Each pump has two of these rods, 3,000 a year, driving a diaphragm from an eccentric at 1,400 rpm. Take x from the bearing's axis along the rod, and z along that axis.

The bearing is 55 outside and 13 wide, from z = 3 to 16, and must not creep out of the rod either way. Only its outer ring may be touched; spacers 37 across turn on both sides of it. At the other end the diaphragm's M8 stud enters 13 mm, on the line z = 0, and its shim seats at x = 90.1. The stud pushes and pulls with 800 N, so the force runs 9.5 mm beside the bearing's middle.

A second rod points the other way; on this rod's side it stays below z = 0 and within 35 mm of the bearing's axis. Other parts begin at z = 22.

The force is offset, so the rod needs depth along z as well as a ring and a boss. At 3,000 a year a die casting in A380 gives that shape directly, and only the bearing seat, circlip groove, end face and thread are machined.

The ring is up to 67 mm outside and runs from z = 0.75 to 20.5, clear of the second rod and of the parts at 22. The bearing is pressed into a 54.975 mm bore against a 2.25 mm lip. The lip's 50 mm opening clears the spacer. A 55 mm circlip closes the other side.

A 4.5 mm web joins ring and boss. A rib on it rises toward the ring and carries the force across to the bearing's height. All of it drafts along the bearing's axis, so the die opens that way, while a side core forms the stud's hole. The boss is 17 mm across with 15.5 mm of thread, so the stud can't bottom.

The model, in build123d:

```python
"""Connecting rod."""

from math import hypot
from build123d import *

UP = (Align.CENTER, Align.CENTER, Align.MIN)
CUT = Mode.SUBTRACT
PITCH = {3: 0.5, 4: 0.7, 5: 0.8, 6: 1, 8: 1.25}
CASE_OUT = 106
THROW = 5
BEARING_OUT = 55
BEARING_W = 13
ROD_BORE = BEARING_OUT - 0.025
RING_W = 6
SEAT_X = RING_W / 2 + BEARING_W
ROD_FACE, ROD_TOP, ROD_D, ROD_LIP, ROD_STOCK = 0.75, 20.5, 66, 50, 0.5
CLIP_D = 58
CLIP_GROOVE = 2.15
BOSS_D, BOSS_L, ARM_T, BOSS_THREAD = 17, 23, 4.5, 15.5
FLEX = 2  # the diaphragm rocks about a point this far behind its face
RIM_SINK = 2  # the head's spigot clamps the diaphragm this far inside the crankcase
ROD_L = hypot(CASE_OUT - RIM_SINK - FLEX, THROW)
CARRIER_L = 13
STUD = 8
SHIM_T = 1  # one ring for the stack that sets 0.2 between the diaphragm's centre and the head
ROD_END = ROD_L + FLEX - CARRIER_L - SHIM_T


def turned(*profile):
    """A solid of revolution about z from (radius, z) corners."""
    with BuildPart() as solid:
        with BuildSketch(Plane.XZ):
            Polygon(*profile, align=None)
        revolve(axis=Axis.Z)
    return solid.part


def tapped(d, depth, pitch=None):
    """A threaded hole going down from z = 0, with its tap drill running on."""
    pitch = pitch or PITCH[d]
    core, end = (d - pitch) / 2, depth + 2.5 * pitch
    return turned((0, 0), (d / 2, 0), (d / 2, -depth), (core, -depth), (core, -end), (0, -end))


def rod_core_pin():
    return Pos(ROD_END + ROD_STOCK) * Rot(0, 90, 0) * turned((0, 0), (3.1, 0), (2.4, -18), (0, -18))


def rod_casting():
    """The rod as it leaves the die: z along the bearing, x along the arm, parted at ROD_FACE."""
    boss = ROD_END - BOSS_L
    with BuildPart() as rod:
        with BuildSketch(Plane.XY.offset(ROD_FACE)):
            Circle(ROD_D / 2 + 0.5)
        extrude(amount=ROD_TOP - ROD_FACE, taper=1.5)
        with BuildSketch(Plane.XY.offset(ROD_FACE)):  # web
            Polygon((20, -17), (boss + 2, -BOSS_D / 2 + 1), (boss + 2, BOSS_D / 2 - 1), (20, 17), align=None)
        extrude(amount=ARM_T, taper=8)
        with BuildPart(mode=Mode.PRIVATE) as rib:
            with BuildSketch(Plane.XZ):
                Polygon((25, ROD_FACE), (boss + 2, ROD_FACE), (boss + 2, ROD_FACE + BOSS_D / 2 - 1), (25, ROD_TOP - 2), align=None)
            extrude(amount=ARM_T, both=True)
            with BuildSketch(Plane.YZ):
                with Locations((0, ROD_FACE)):
                    Trapezoid(ARM_T + 1, ROD_TOP, 88, align=(Align.CENTER, Align.MIN))
            extrude(amount=ROD_END, mode=Mode.INTERSECT)
        add(rib.part)
        with Locations(Pos(boss, 0, ROD_FACE) * Rot(0, 90, 0)):
            add(turned((0, -5), (BOSS_D / 2, 2), (BOSS_D / 2, BOSS_L + ROD_STOCK), (0, BOSS_L + ROD_STOCK)))
        add(turned((0, ROD_FACE), (ROD_LIP / 2, ROD_FACE), (ROD_LIP / 2 + 0.1, RING_W / 2 + 0.4), (BEARING_OUT / 2 - 0.8, RING_W / 2 + 0.4), (BEARING_OUT / 2 - 0.3, ROD_TOP), (0, ROD_TOP)), mode=CUT)
        add(rod_core_pin(), mode=CUT)
    return rod.part


with BuildPart() as rod:
    add(rod_casting())
    with Locations((0, 0, RING_W / 2)):
        Cylinder(ROD_BORE / 2, ROD_TOP, align=UP, mode=CUT)
    with Locations((0, 0, SEAT_X)):
        Cylinder(CLIP_D / 2, CLIP_GROOVE, align=UP, mode=CUT)  # DIN 472
    with Locations(Pos(ROD_END) * Rot(0, 90, 0)):
        Cylinder(BOSS_D, 1, align=UP, mode=CUT)
        add(tapped(STUD, BOSS_THREAD), mode=CUT)

result = rod.part
```
